The front of a toy gearbox needs a cover through which a child can watch the gears. It also ties the two side plates together. Datum: mid-width at the output axis's level, on the cover's inner plane; x across, y up, z outward. Millimetres.

- Side plates span y −12 to 31.5. Each has a tongue at |x| 17.1 to 18.2, 1 high and 39.7 long about y 9.75.
- Each also has tabs 4.4 wide, 1.1 thick and 2.5 long at y −6.5 and 24.5. Their hooks, 2.4 wide about y −5.5 and 23.5, reach out to |x| 18.7, with the catching face at z 1.2.
- Links pass at |x| 19.5. They go on after the cover and come off before it.
- A gear's rim turns 0.3 behind the inner plane at x 4.2 to 5.8.
- Acetal pins for 3.5 holes, 3.54 thick, go in by hand at (±14, 3.3), (±14, 8.6) and (0, 9), with 2.5 free behind the inner plane. Each hole should grip with 20 to 30 N.
- A plate may be pulled outward with 60 N, shared with the rear cover.
- Pushed on and pulled off by hand. Yearly need: 200,000.

Clear tinted ABS shows the gears and still springs enough to snap. The panel bows outward by 1.2 mm, with a wall of about 2 behind the bow.

Two jobs are kept apart at each side edge. A groove 1.3 wide and 1.1 deep takes the plate's tongue, with 0.1 of play a side, and so carries the cover's 30 N share of a pull. The four tabs go through windows, and their hooks click over rails 1.1 wide. A slot 1 mm wide and 13 long frees each rail, so it bends when the hook passes. The rail is cut down to 1.1 high at the hook, which catches just above it. The hook's face is square, and on a square ledge a pull by hand wouldn't free the cover. So each of these four ledges has a 45-degree chamfer of 0.5 along its inner edge, and a pull spreads the rail by the 0.4 that the hook overlaps it. By estimate a rail takes about 15 N to bend so far. At a friction of 0.4 that makes 15 × 1.4 / 0.6, or about 35 N of pull at a hook, and a hand lifts one corner after another.

The cover is 38.8 wide, so links pass its edges by 0.1. Five pin holes have bosses 2 deep for guidance. A plain 3.5 over a hole's whole length, at least 4.9, would grip far too hard: the pin's 0.04 of interference would press with about 8 MPa on 54 mm², and at a friction of 0.2 that takes over 80 N instead of 20 to 30. So each hole is opened to 3.6 from both ends, which leaves a land 0.6 long at 3.5 near the middle. The wall on either side props so short a land, so it presses two to three times as hard, and on 6.6 mm² that makes about 20 to 30 N. This is an estimate: the mould's core pins start slightly thick at the land, and are ground down by hundredths until the first covers grip so. There is a notch in the top edge and a smaller one in the bottom. The outer walls have 1 degree of draft for the mould.

The model, in CadQuery:

```python
"""Front cover."""

import cadquery as cq

DRAFT = 1
WALL = 1.4
SLIP = 0.1  # clearance where one piece only lies in another
PLAY = 0.2  # running clearance
SLIT = 1  # frees a spring
HOLE_D = 3.5  # the kit's pin hole
PIN_LAND = (0.3, 0.9)  # from and to, over the inner plane: only here a hole grips its pin
PIN_RELIEF_D = 3.6  # clears the pin on both sides of the land
BOSS_D = 5.8
BODY_HALF_W = 19.5
BODY_BOTTOM = -12
BODY_TOP = 31.5
PLATE_T = 2.4
TAB_LEVELS = (-6.5, 24.5)
TAB_W = 4.5
TAB_T = 1.1
PLATE_X = BODY_HALF_W - PLATE_T
COVER_HALF_W = BODY_HALF_W - SLIP  # the links pass its edges
COVER_EDGE_T = 2.3
COVER_BOW = 1.2
COVER_WALL = 2
COVER_BEVEL = 0.5
COVER_LAND = 3.6
COVER_BOSS_H = 2
COVER_RAIL_X = PLATE_X + TAB_T + SLIP  # the strip outside each window, which springs over the tab's hook
COVER_RAIL_L = 13
COVER_RAIL_LEVELS = (BODY_BOTTOM + WALL + COVER_RAIL_L / 2, BODY_TOP - 2 * WALL - COVER_RAIL_L / 2)
COVER_LEDGE = 1.1
COVER_RELEASE = 0.5  # chamfer on each ledge; more than the 0.4 that the hook overlaps it
GROOVE_LEVEL = (BODY_TOP + BODY_BOTTOM) / 2
GROOVE_L = BODY_TOP - BODY_BOTTOM - 2 * WALL
GROOVE_W = TAB_T + 2 * SLIP
COVER_NECK_NOTCH = (22, 17, 9)  # width at the top, at the bottom, depth
COVER_FOOT_NOTCH = (7, 4.5, 3.3)
COVER_SIDE_HOLES = [(side * 14, level) for side in (-1, 1) for level in (3.3, 8.6)]
FRONT_HOLES = [(0, 9)]


def both_ends(*places):
    """Each place on the right and on the left."""
    return [(end * y, z) for y, z in places for end in (1, -1)]


def cover_outline(neck, foot):
    """The cover's outer wire, with a notch in its top and one in its bottom edge."""
    neck_mouth, neck_floor, neck_depth = neck
    foot_mouth, foot_floor, foot_depth = foot
    corners = (
        cq.Workplane("XY")
        .polyline(
            [
                (-COVER_HALF_W, BODY_BOTTOM),
                (-foot_mouth / 2, BODY_BOTTOM),
                (-foot_floor / 2, BODY_BOTTOM + foot_depth),
                (foot_floor / 2, BODY_BOTTOM + foot_depth),
                (foot_mouth / 2, BODY_BOTTOM),
                (COVER_HALF_W, BODY_BOTTOM),
                (COVER_HALF_W, BODY_TOP),
                (neck_mouth / 2, BODY_TOP),
                (neck_floor / 2, BODY_TOP - neck_depth),
                (-neck_floor / 2, BODY_TOP - neck_depth),
                (-neck_mouth / 2, BODY_TOP),
                (-COVER_HALF_W, BODY_TOP),
            ]
        )
        .close()
        .val()
    )
    return corners.fillet2D(0.6, corners.Vertices())


def cover_bow(under):
    """All that lies outside the cover's bowed face, or outside a face so far under it."""
    edge = COVER_EDGE_T - under
    return (
        cq.Workplane("XZ", origin=(0, 2 * BODY_TOP, 0))
        .moveTo(-BODY_HALF_W - 1, edge - 0.1)
        .threePointArc((0, edge + COVER_BOW), (BODY_HALF_W + 1, edge - 0.1))
        .lineTo(BODY_HALF_W + 1, 10)
        .lineTo(-BODY_HALF_W - 1, 10)
        .close()
        .extrude(4 * BODY_TOP)
    )


holes = COVER_SIDE_HOLES + FRONT_HOLES

outline = cover_outline(COVER_NECK_NOTCH, COVER_FOOT_NOTCH)
window = TAB_T + SLIP + PLAY

hollow = (
    cq.Workplane("XY")
    .add(outline)
    .toPending()
    .offset2D(-WALL)
    .extrude(COVER_EDGE_T + COVER_BOW)
    .intersect(
        cq.Workplane("XY")
        .rect(2 * (BODY_HALF_W - COVER_LAND), 4 * BODY_TOP)
        .extrude(COVER_EDGE_T + COVER_BOW)
    )
    .cut(cover_bow(COVER_WALL))
)

boss = cq.Solid.makeCone(BOSS_D / 2, BOSS_D / 2 + 0.08, COVER_BOSS_H + COVER_EDGE_T)
bosses = (
    cq.Workplane("XY", origin=(0, 0, -COVER_BOSS_H))
    .pushPoints(holes)
    .eachpoint(lambda loc: boss.moved(loc), True)
)

panel = (
    cq.Workplane("XY")
    .add(outline)
    .toPending()
    .extrude(COVER_EDGE_T + COVER_BOW + 1, taper=DRAFT)
    .cut(hollow)
    .union(bosses)
    .cut(cover_bow(0))
)
panel = panel.faces(">Z").edges().chamfer(COVER_BEVEL)

panel = panel.cut(
    cq.Workplane("XY", origin=(0, 0, -COVER_BOSS_H))
    .pushPoints(holes)
    .circle(HOLE_D / 2)
    .extrude(COVER_BOSS_H + COVER_EDGE_T + COVER_BOW + 1)
)
for start, end in ((-COVER_BOSS_H, PIN_LAND[0]), (PIN_LAND[1], COVER_EDGE_T + COVER_BOW + 1)):  # the relief, from both ends
    panel = panel.cut(
        cq.Workplane("XY", origin=(0, 0, start))
        .pushPoints(holes)
        .circle(PIN_RELIEF_D / 2)
        .extrude(end - start)
    )

windows = (
    cq.Workplane("XY")
    .pushPoints(both_ends(*((COVER_RAIL_X - window / 2, level) for level in TAB_LEVELS)))
    .rect(window, TAB_W)
    .extrude(COVER_EDGE_T + COVER_BOW)
)
slits = (
    cq.Workplane("XY")
    .pushPoints(both_ends(*((COVER_RAIL_X - SLIT / 2, level) for level in COVER_RAIL_LEVELS)))
    .slot2D(COVER_RAIL_L, SLIT, 90)
    .extrude(COVER_EDGE_T + COVER_BOW)
)
grooves = (
    cq.Workplane("XY")
    .pushPoints(both_ends((COVER_RAIL_X - GROOVE_W / 2, GROOVE_LEVEL)))
    .slot2D(GROOVE_L, GROOVE_W, 90)
    .extrude(COVER_LEDGE)
)
# the ledges
ledges = (
    cq.Workplane("XY", origin=(0, 0, COVER_LEDGE))
    .pushPoints(both_ends(*((COVER_HALF_W, level) for level in TAB_LEVELS)))
    .rect(2 * (COVER_HALF_W - COVER_RAIL_X), TAB_W)
    .extrude(COVER_EDGE_T)
)
panel = panel.cut(windows).cut(slits).cut(grooves).cut(ledges)

for level in TAB_LEVELS:  # a square bar on edge cuts each ledge's chamfer
    panel = panel.cut(
        cq.Workplane("XZ", origin=(0, level + TAB_W / 2, 0))
        .pushPoints(both_ends((COVER_RAIL_X, COVER_LEDGE)))
        .polygon(4, 2 * COVER_RELEASE)
        .extrude(TAB_W)
    )

result = panel
```
